In the gearbox of a toy robot's foot, this part takes the drive from one gear and passes it on, slower, to the next. It runs free on a fixed steel shaft of 2 mm. Positions along the shaft are from the leg's middle plane, side A negative.

- Driver: nylon, 10 teeth, module 0.5, 20°, profile shift +0.35; from −1.5 to 2.75 mm; shafts 11.44 mm apart.
- Driven wheel: nylon, 40 teeth, module 0.5, shift −0.35; from −4.3 to −1.9 mm; shafts 12.44 mm apart.
- Reduction: 3.6:1 from the driver, then 4:1.
- Bosses of the case limit it at −4.8 and 1.3 mm.
- Torque passed on: 7 mN m running at 700 rpm, 30 mN m in a short stall.
- Greased once, for life.
- 200,000 a year.

The reductions and the driver's 10 teeth ask for a wheel of 36 and a pinion of 10. I mould them as one piece, since a pinion pressed on a shaft could slip. Against nylon neighbours I choose acetal: unlike plastics wear less on each other.

The pinion runs from −4.6 to −1.3 mm and covers the whole driven wheel. The 36-tooth wheel takes the next 2.4 mm, within the driver's width. That leaves 0.2 mm at each boss.

Ten teeth would be undercut, so the pinion has a shift of +0.35, and the wheel −0.35 to match its driver. In a stall a tooth carries 30 / 2.5 = 12 N. With a form factor near 0.3, that is 12 / (2.4 × 0.5 × 0.3) = 33 MPa, which acetal bears for a short time.

The bore is 2.15 mm. Three pin gates on the wheel's web fill the teeth evenly and keep it round.

CAD program (CadQuery, mm):

```python
"""Second gear."""

from math import acos, cos, degrees, radians, sin, tan
import cadquery as cq

SHAFT_D = 2
MODULE = 0.5
PRESSURE_ANGLE = 20
BACKLASH = 0.12
SHIFT = 0.35
PINION_TEETH = 10
SECOND_TEETH = 36
SECOND_X = (-4.6, -1.3, 1.1)
GEAR_BORE = SHAFT_D + 0.15


def polar(radius, angle):
    return radius * cos(radians(angle)), radius * sin(radians(angle))


def half_tooth(count, shift, radius):
    """Half the angle that an involute tooth takes up at that radius, in radians."""
    involute, pressure, pitch = lambda a: tan(a) - a, radians(PRESSURE_ANGLE), MODULE * count / 2
    at_pitch = (MODULE * (radians(90) + 2 * shift * tan(pressure)) - BACKLASH / 2) / (2 * pitch)
    return at_pitch + involute(pressure) - involute(acos(min(1, pitch * cos(pressure) / radius)))


def toothed(count, shift, start, end):
    """A spur gear about the X axis. Pinions, which have a positive shift, have their tips shortened."""
    pitch = MODULE * count / 2
    root, tip = pitch - MODULE * (1.25 - shift), pitch + MODULE * (shift + (0.85 if shift > 0 else 1))
    foot = pitch * cos(radians(PRESSURE_ANGLE))
    middle = 0.55 * foot + 0.45 * tip

    def point(tooth, flank, r):
        return polar(r, 360 * tooth / count + flank * degrees(half_tooth(count, shift, r)))

    profile = cq.Workplane("YZ", origin=(start, 0, 0)).moveTo(*point(0, -1, root))
    for tooth in range(count):
        profile = (
            profile.lineTo(*point(tooth, -1, foot))
            .threePointArc(point(tooth, -1, middle), point(tooth, -1, tip))
            .lineTo(*point(tooth, 1, tip))
            .threePointArc(point(tooth, 1, middle), point(tooth, 1, foot))
            .lineTo(*point(tooth, 1, root))
        )
        if tooth < count - 1:
            profile = profile.lineTo(*point(tooth + 1, -1, root))
    return profile.close().extrude(end - start)


def make_second_gear():
    pinion = toothed(PINION_TEETH, SHIFT, *SECOND_X[:2])
    second = toothed(SECOND_TEETH, -SHIFT, *SECOND_X[1:])
    bore = cq.Workplane("YZ").circle(GEAR_BORE / 2).extrude(10, both=True)
    return pinion.union(second).cut(bore)


result = make_second_gear()
```
